The foam float on top of an underwater vehicle needs a bright upper skin. It floods, so pressure is equal on both sides. Coordinates are (x from the centre line, y aft of the front edge), heights from the seam with the lower shell.

- Seam outline, half, with corner radii: (160, 0) R30, (186, 78) R45, (186, 136) R27, (82, 180) R45, (82, 294) R55, (186, 294) R27, (186, 473) R32.
- A rim clamps both shells with 24 M3 screws, 5.5 mm outside that line.
- Two 20 mm handle posts pass at y = 108 and 328. The handle's underside is 65 mm up; a gloved hand needs 40 mm below it.
- A beacon foot, 70 mm across, sits at (-56, 384) on four M4 screws at 40 by 28 mm. Its cable goes down through the middle. A plastic block, 62 mm across, backs the skin under it and leads knocks into the foam.
- Leave as much room for foam as possible, and let trapped air out aft.
- Sun, salt, knocks. 40 a year, with cheap tooling.

With equal pressure on both sides, a thin skin is enough. At 40 a year, vacuum forming over one simple tool suits it, with a router trimming the edge and holes. ASA stands up to sunlight and can be coloured through.

The shell is 2 mm thick and rises 45 mm above the seam. Its walls lean by 18° and the top edge has a 9 mm radius, so it leaves the tool easily. A 10 mm flange round the outline takes the 24 rim screws.

A crown that high would leave only 20 mm under the handle. A well along the centre drops to 20 mm above the seam and gives 45 mm for the hand. Its sides lean by 30°. Holes of 22 mm clear the posts.

The top is flat from y = 298 to 402 and then falls away; the beacon foot overhangs that fall by 17 mm. Two slots of 52 by 18 mm lie aft. One lets air out, and the other, under the beacon, passes its cable.

CAD program (build123d, mm):

```python
"""Float cover. z is up; the outline's front edge lies at y = -228, and the seam at z = 419."""

from functools import cache
from math import cos, radians, sqrt, tan
from build123d import *

CLEARANCE = {2: 2.4, 2.5: 2.9, 3: 3.4, 4: 4.5, 5: 5.5, 6: 6.6, 8: 9}
COUNTERBORE = {2.5: 4.9, 3: 6.2, 4: 7.8, 5: 9.5, 6: 11}
SIDES = (1, -1)
FLOAT_SIDE = [(160, -228, 30), (186, -150, 45), (186, -92, 27), (82, -48, 45), (82, 66, 55), (186, 66, 27), (186, 245, 32)]  # x, y, corner radius
SHELL_T, SEAM_Z, FLANGE_W = 2, 419, 10
COVER_DRAFT, COVER_EDGE_R, CROWN_Z, CROWN_FLAT, CROWN_FRONT_R, CROWN_REAR_R = 18, 9, 464, (70, 174), 1650, 85
BUMPER_SCREW_OFFSET = 5.5
BUMPER_SCREWS_NEAR = [(0, -240), (0, 255), *((s * x, y) for s in SIDES for x, y in (
    (56, -240), (118, -240), (180, -195), (195, -135), (135, -62), (140, 58), (195, 105), (195, 160), (195, 215), (125, 255), (62, 255)))]
VENT_AT, VENT_SIZE = (62, 156), (52, 18)
WELL_SIDE, WELL_Z, WELL_DRAFT, WELL_EDGE_R = [(18, -146, 10), (25, -70, 60), (25, 50, 60), (15, 116, 10)], 439, 30, 5  # the floor of the well under the handle
POST_Y = (-120, 100)
POST_D = 20
BEACON_AT = (-56, 156)
BEACON_HOLES = [(s * 20, t * 14) for s in SIDES for t in SIDES]
UP = (0, 0, 1)
HANG = (Align.CENTER, Align.CENTER, Align.MAX)


def frame(origin, z=UP, x=None):
    """A place whose z axis points the given way."""
    x = x or ((0, 1, 0) if abs(z[0]) > 0.99 else (1, 0, 0))
    return Location(Plane(origin, x_dir=x, z_dir=z))


def spots(points, z=0, way=UP):
    """Places at (x, y) points of one level."""
    return [frame((x, y, z), way) for x, y in points]


def both_sides(side):
    """A closed outline from its right-hand half."""
    return [*side, *((-x, *rest) for x, *rest in reversed(side))]


def outline(points, plane=Plane.XY):
    """A sketch through corners (u, v) or (u, v, radius)."""
    with BuildSketch() as sketch:
        Polygon(*(p[:2] for p in points), align=None)
        for u, v, radius in (p for p in points if len(p) == 3):
            fillet(sketch.vertices().sort_by_distance((u, v, 0))[0], radius)
    return plane * sketch.sketch


def bore(places, diameter, depth):
    """Plain holes, down from each place."""
    with Locations(*places):
        Cylinder(diameter / 2, depth, align=HANG, mode=Mode.SUBTRACT)


def screw_hole(places, size, depth, sunk=0):
    """Clearance holes down from the faces that the heads bear on, with counterbores that rise from there."""
    bore(places, CLEARANCE[size], depth)
    if sunk:
        bore([p * Pos(0, 0, sunk) for p in places], COUNTERBORE[size], sunk)


@cache
def float_plan(grow=0):
    """The shells' outline at their seam, grown outward."""
    wire = outline(both_sides(FLOAT_SIDE)).faces()[0].outer_wire()
    face = Face(wire.offset_2d(grow) if grow else wire)
    return face if face.normal_at().Z > 0 else -face


def crown(sink):
    """The float's top from the side: a long rise, a flat and a short fall aft."""
    front, rear = CROWN_FLAT
    r1, r2, top = CROWN_FRONT_R - sink, CROWN_REAR_R - sink, CROWN_Z - sink
    nose, tail = (front - 300, top - r1 + sqrt(r1 ** 2 - 300 ** 2)), (rear + r2, top - r2)
    with BuildSketch(Plane.YZ) as side:
        with BuildLine():
            TangentArc((front, top), nose, tangent=(-1, 0))
            Line((front, top), (rear, top))
            TangentArc((rear, top), tail, tangent=(1, 0))
            Polyline(tail, (nose[0], tail[1]), nose)
        make_face()
    return side.sketch


def seam_inset(depth, draft):
    """How far inside the plan a drafted face meets the seam, if it lies depth under the shell's outside."""
    return depth / cos(radians(draft)) - SHELL_T * tan(radians(draft))


def well_plan(grow, z):
    """The outline of the well's floor, grown outward, at the height z."""
    with BuildSketch(Plane.XY.offset(z)) as plan:
        add(outline(both_sides(WELL_SIDE)))
        if grow:
            offset(amount=grow)
    return plan.sketch


def crown_rim(body):
    """The edges where the crown meets the drafted wall."""
    return [e for e in body.edges() if e.bounding_box().min.Z > SEAM_Z + 1 and not (e.bounding_box().size.Y < 0.1 and round(e.center().Y) in CROWN_FLAT)]


@cache
def cover_body(depth):
    """All that lies deeper than depth under the cover's outside."""
    with BuildPart() as body:
        extrude(float_plan(-seam_inset(depth, COVER_DRAFT)).moved(Pos(0, 0, SEAM_Z)), amount=CROWN_Z - SEAM_Z + 1, taper=COVER_DRAFT)
        extrude(crown(depth), amount=250, both=True, mode=Mode.INTERSECT)
        fillet(crown_rim(body), COVER_EDGE_R - depth)
        grow, high = depth * tan(radians(45 - WELL_DRAFT / 2)), CROWN_Z + 1 - WELL_Z
        loft([well_plan(grow + rise * tan(radians(WELL_DRAFT)), WELL_Z - depth + rise) for rise in (0, high)], ruled=True, mode=Mode.SUBTRACT)
        fillet([e for e in body.edges(Select.NEW) if not e.bounding_box().min.Z < WELL_Z + 1 < e.bounding_box().max.Z and abs(e.center().X) < 45], WELL_EDGE_R)
    return body.part


@cache
def bumper_screws():
    line = float_plan(BUMPER_SCREW_OFFSET).outer_wire()
    return [tuple(line.closest_points(Vertex(x, y, 0))[0])[:2] for x, y in BUMPER_SCREWS_NEAR]


def float_openings(vent_x=VENT_AT[0]):
    """What runs through all layers of the float: the handle's posts and two slots, one to let the air out and one for the beacon's cable."""
    with BuildSketch(Plane.XY.offset(CROWN_Z + 1)) as plan:
        with Locations(*((0, y) for y in POST_Y)):
            Circle(POST_D / 2 + 1)
        with Locations(*((s * vent_x, VENT_AT[1]) for s in SIDES)):
            SlotOverall(*VENT_SIZE)
    extrude(plan.sketch, amount=-100, mode=Mode.SUBTRACT)


BEACON_SCREWS = [(BEACON_AT[0] + x, BEACON_AT[1] + y) for x, y in BEACON_HOLES]

with BuildPart() as cover:
    add(cover_body(0))
    extrude(float_plan(FLANGE_W).moved(Pos(0, 0, SEAM_Z)), amount=SHELL_T)
    add(cover_body(SHELL_T), mode=Mode.SUBTRACT)
    float_openings()
    bore(spots(bumper_screws(), SEAM_Z + SHELL_T), 3.8, SHELL_T)
    screw_hole(spots(BEACON_SCREWS, CROWN_Z), 4, 2 * SHELL_T)

result = cover.part
```
